Insulation is needed between the copper and the steel in each slot of a motor core. There are twelve slots a motor, so 240,000 pieces a year.

The core is 66 mm long. Measured along the slot's centreline from the shaft's axis, the slot is 3 mm wide at 41 (its mouth), 11.5 at 42.7 and 17.3 at 53.6, and its back rises to a shallow peak at 55.9. Corners have 0.25 mm radii and the steel edges are as punched.

A needle lays 0.71 mm enamelled wire against the piece, under tension. The drive is of the 200 V class. Keep at least 2 mm along the surface from wire to steel at each end of the core. Winding temperature can reach 125 °C, and varnish follows. Every tenth of thickness costs copper.

Thin, tough and unbroken is what the slot asks for. A moulded lining would need walls several times thicker over 66 mm, and that room belongs to copper. So this is 0.25 mm PET film faced with aramid paper, cut on a steel-rule die and folded warm over a mandrel.

One sheet runs from shoe tip to shoe tip with five folds, so no joint lies where wire presses on steel. It stays open at the mouth for the needle.

The folds have a 0.5 mm outside radius. That is larger than the slot's 0.25, so the film lies on the flats and does not ride on the corners.

It is 71 mm long. The 2.5 mm cuff at each end gives the surface distance to the core with half a millimetre in hand.

The part in OpenSCAD (millimetres):

```openscad
// Slot liner. One folded sheet from shoe tip to shoe tip; z = 0 at the middle of the core.

$fn = 96;

CORE_LENGTH = 66;
TEETH = 12;
TOOTH_W = 11;
SHOE_BACK = 42.7;
SHOE_TIP = 41;
YOKE_FACE = 54;
SLOT_MOUTH = 3;
// one unbroken liner a slot; its cuffs stand out of the core by the creepage to earth
LINER_T = 0.25;
CUFF = 2.5;

HALF_SLOT = 180 / TEETH;

function polar(r, angle) = [r * cos(angle), r * sin(angle)];

function on_tooth(along, across) =
    polar(norm([along, across]), HALF_SLOT - atan2(across, along));

shoe = on_tooth(SHOE_BACK, TOOTH_W / 2);
yoke = on_tooth(YOKE_FACE, TOOTH_W / 2);

// Lean of the shoe faces from the Y axis
lean = atan2(shoe.x - SHOE_TIP, shoe.y - SLOT_MOUTH / 2);

// One slot, lying along +X between two teeth, its shoe faces run on until they meet
module slot() {
    polygon([
        [SHOE_TIP - SLOT_MOUTH / 2 * tan(lean), 0],
        [shoe.x, -shoe.y],
        [yoke.x, -yoke.y],
        [YOKE_FACE / cos(HALF_SLOT), 0],
        yoke,
        shoe
    ]);
}

// The slot with rounded folds, drawn in from its walls by inset
module folded(inset = 0) {
    offset(r = 2 * LINER_T - inset)
        offset(delta = -2 * LINER_T)
            slot();
}

// Opens the mouth, leaving the sheet's ends square to the shoe faces
module mouth() {
    x = SHOE_TIP - cos(lean);
    y = SLOT_MOUTH / 2 + sin(lean);
    polygon([
        [x, -y],
        [SHOE_TIP + SLOT_MOUTH / 2 / tan(lean), 0],
        [x, y]
    ]);
}

module liner() {
    linear_extrude(height = CORE_LENGTH + 2 * CUFF, center = true)
        difference() {
            folded();
            folded(LINER_T);
            mouth();
        }
}

liner();
```
